A small circuit board has to face a magnet on the end of a tilting carrier and read its angle; this part holds the board on the fixed post. Origin on the tilt axis at the post's middle, X forward, Z up: the post's rear face is at X -12, 17 mm wide and up to Z 37, with holes for 2.2 mm screws at Z 24 and 31. The magnet, 4 mm across, ends at X -22.4 and needs 2.5 mm to the board, whose two M2 holes are 3.5 mm either side of the axis at Z 6.5. Between post and board the carrier turns through 85° and sweeps up to Z 7.5. There is no load beyond a tug on a thin lead, and ten are made a year.

The board's face belongs at X -24.9, and the post ends at X -12. A strip with two opposite bends makes that step in one piece, so the part is laser-cut from 1.9 mm aluminium and bent. The 5052-H32 alloy takes the 2 mm inside radius.

The step runs at Z 14. Its underside is at 13, which leaves 5.5 mm over the turning carrier. The lower leg ends at Z 3.6, above the magnet's edge, so nothing stands between magnet and sensor.

The strip is 14 mm wide, inside the post's 17 mm. Two 2.4 mm holes pass the post's screws. The board's holes are tapped M2 straight into the sheet, where 1.9 mm is enough for so light a board and saves loose nuts behind it.

The model, in OpenSCAD:

```openscad
// Sensor bracket.

$fn = 96;
eps = 0.01;

M2 = 2;
TAPPING_CLEAR = 2.4;
SENSOR_HOLES = [[-3.5, -6.5], [3.5, -6.5]];
SENSOR_POST_DROP = 3.6;
POST_L = 24;
BRACKET_T = 1.9;
BRACKET_BEND_R = 2;
BRACKET_STEP_Z = 14;
BRACKET_TOP_Z = 35;
BRACKET_REACH = -23;
BRACKET_HOLES = [[0, 31], [0, 24]];
TILT_BRACKET_W = 14;

function arc(centre, radius, from, to) =
    let (steps = $fn / 4)
    [for (k = [0:steps])
        let (a = from + (to - from) * k / steps)
        centre + radius * [cos(a), sin(a)]];

// The edge view of the strip: down from the top, back along the step, down to the sensor.
module tilt_bracket_profile() {
    bend = BRACKET_BEND_R + BRACKET_T / 2;
    outer = BRACKET_BEND_R + BRACKET_T;
    upper = -POST_L / 2 - BRACKET_T / 2;
    lower = BRACKET_REACH - BRACKET_T / 2;
    upper_bend = [upper - bend, BRACKET_STEP_Z + bend];
    lower_bend = [lower + bend, BRACKET_STEP_Z - bend];

    polygon(concat(
        [[upper + BRACKET_T / 2, BRACKET_TOP_Z]],
        arc(upper_bend, outer, 0, -90),
        arc(lower_bend, BRACKET_BEND_R, 90, 180),
        [[lower + BRACKET_T / 2, SENSOR_POST_DROP],
         [lower - BRACKET_T / 2, SENSOR_POST_DROP]],
        arc(lower_bend, outer, 180, 90),
        arc(upper_bend, BRACKET_BEND_R, -90, 0),
        [[upper - BRACKET_T / 2, BRACKET_TOP_Z]]
    ));
}

// A hole from the YZ plane towards -x.
module hole(y, z, d, depth) {
    translate([eps, y, z])
        rotate([0, -90, 0])
            cylinder(d = d, h = depth + eps);
}

difference() {
    rotate([90, 0, 0])
        linear_extrude(TILT_BRACKET_W, center = true)
            tilt_bracket_profile();

    for (p = BRACKET_HOLES)
        hole(p[0], p[1], TAPPING_CLEAR, -BRACKET_REACH);
    for (p = SENSOR_HOLES)
        hole(p[0], -p[1], M2, -2 * BRACKET_REACH);
}
```
